- Stiffens one overhanging end of a paver clamp's fixed jaw. The jaw's 10 mm upright face stands alone there and needs a back and a floor.
- Datum: lower outer edge of the slide guide that the end grows from. Measure outward along the jaw, and up.
- The jaw face runs 304 mm outward. Its inner surface is upright, and the new back should stand about 45 mm from it.
- A lid closes the top: 87 mm up at the guide, falling 5 degrees to 66.5 mm at 234 mm out. From there the jaw's edge drops to 21 mm up at its end.
- Two M10 bolts for a roller bracket pass through face and back, 72 and 160 mm out, 31 mm up, with spacer tubes between.
- Worst load: 6.1 kN spread along the overhang, 119 mm below the datum, pushing away from the stones.
- Outdoors, wet sand. 200 a year.

The overhang is a cantilever, so I make it a box. One 5 mm S355 plate, laser-cut and folded once, gives both the back and the floor, and saves a long corner weld. The inside bend radius is 10 mm.

The back's middle lies 52 mm from the middle of the jaw face. At the guide the moment is 6.1 kN × 152 mm = 0.93 kNm, so each wall carries about 18 kN. Over the back's 91 mm height and 5 mm thickness that is about 40 MPa, which leaves room for knocks.

The floor runs 49 mm to the face and lies 4 mm below the guide's underside. The top edge follows the lid's slope and then the jaw's drop, so both weld on without trimming. Two 11 mm holes take the roller bracket's bolts, and a 60 × 24 mm slot lies near the outer end. The push comes in low, and the closed box resists that twist too.

The model, in CadQuery:

```python
"""Near wing. Z = 0 lies 144 mm below the brief's datum; outward along the jaw is -Y, from the guide's outer side; X runs from the back to the jaw face."""

import math
import cadquery as cq

PLATE = 5
HEAVY = 10
BEND_R = 10  # inside radius in 5 mm S355
CLEAR = {6: 6.6, 8: 9, 10: 11, 12: 13.5, 16: 17}  # clearance holes
ROLLER_TIP_X = 368
JAW_L, LEAN = 1200, 20
FINGER_T = 4
ROLLER_KNEE_S = 119
FACE_T = HEAVY
FLANGE_MID = FINGER_T + FACE_T / 2
JAW_END_Z = 165
GUIDE_Y, GUIDE_Z = 260, 190
ARM_W = 50
ARM_H = 70
PAD_ROOM = 6
GUIDE_IN_W, GUIDE_IN_H = ARM_W + 2 * PAD_ROOM, ARM_H + 2 * PAD_ROOM
GUIDE_W = GUIDE_IN_W + 2 * PLATE
GUIDE_TOP = GUIDE_Z + GUIDE_IN_H / 2 + PLATE
GUIDE_OUTER = GUIDE_Y + GUIDE_W / 2
WING_Y = 530
WING_SLOPE = 5
WING_WALL_X = 363
WING_FLOOR_Z = 140
WING_ROOT_Z = GUIDE_TOP - PLATE
WING_END_Z = WING_ROOT_Z - (WING_Y - GUIDE_OUTER) * math.tan(math.radians(WING_SLOPE))
POST_Y = 412
OUTRIGGER_Z = 175
OUTRIGGER_BOLT_Y = 44

WEB_W = ROLLER_KNEE_S * math.sin(math.radians(LEAN)) + FLANGE_MID * math.cos(math.radians(LEAN))
WEB_INNER = ROLLER_TIP_X + WEB_W - FACE_T / 2
OUTRIGGER_BOLT_YS = [side * POST_Y + k * OUTRIGGER_BOLT_Y for side in (-1, 1) for k in (-1, 1)]


def make_near_wing():
    """The inner wall and floor of the roller jaw's overhanging end."""
    length, width = JAW_L / 2 - GUIDE_OUTER, WEB_INNER - WING_WALL_X
    floor_top = WING_FLOOR_Z + PLATE
    sheet = (
        cq.Workplane("XZ")
        .polyline([
            (0, WING_ROOT_Z),
            (0, WING_FLOOR_Z),
            (width, WING_FLOOR_Z),
            (width, floor_top),
            (PLATE, floor_top),
            (PLATE, WING_ROOT_Z),
        ])
        .close()
        .extrude(length)
        .edges(cq.selectors.NearestToPointSelector((PLATE, -length / 2, floor_top)))
        .fillet(BEND_R)
        .edges(cq.selectors.NearestToPointSelector((0, -length / 2, WING_FLOOR_Z)))
        .fillet(BEND_R + PLATE)
    )
    outline = (
        cq.Workplane("YZ")
        .polyline([
            (0, WING_FLOOR_Z - 1),
            (-length, WING_FLOOR_Z - 1),
            (-length, JAW_END_Z),
            (GUIDE_OUTER - WING_Y, WING_END_Z),
            (0, WING_ROOT_Z),
        ])
        .close()
        .pushPoints([(y + GUIDE_OUTER, OUTRIGGER_Z) for y in OUTRIGGER_BOLT_YS[:2]])
        .circle(CLEAR[10] / 2)
        .pushPoints([(GUIDE_OUTER - WING_Y + 12, OUTRIGGER_Z + 6)])
        .slot2D(60, 24)
        .extrude(100)
    )
    return sheet.intersect(outline)


result = make_near_wing()
```
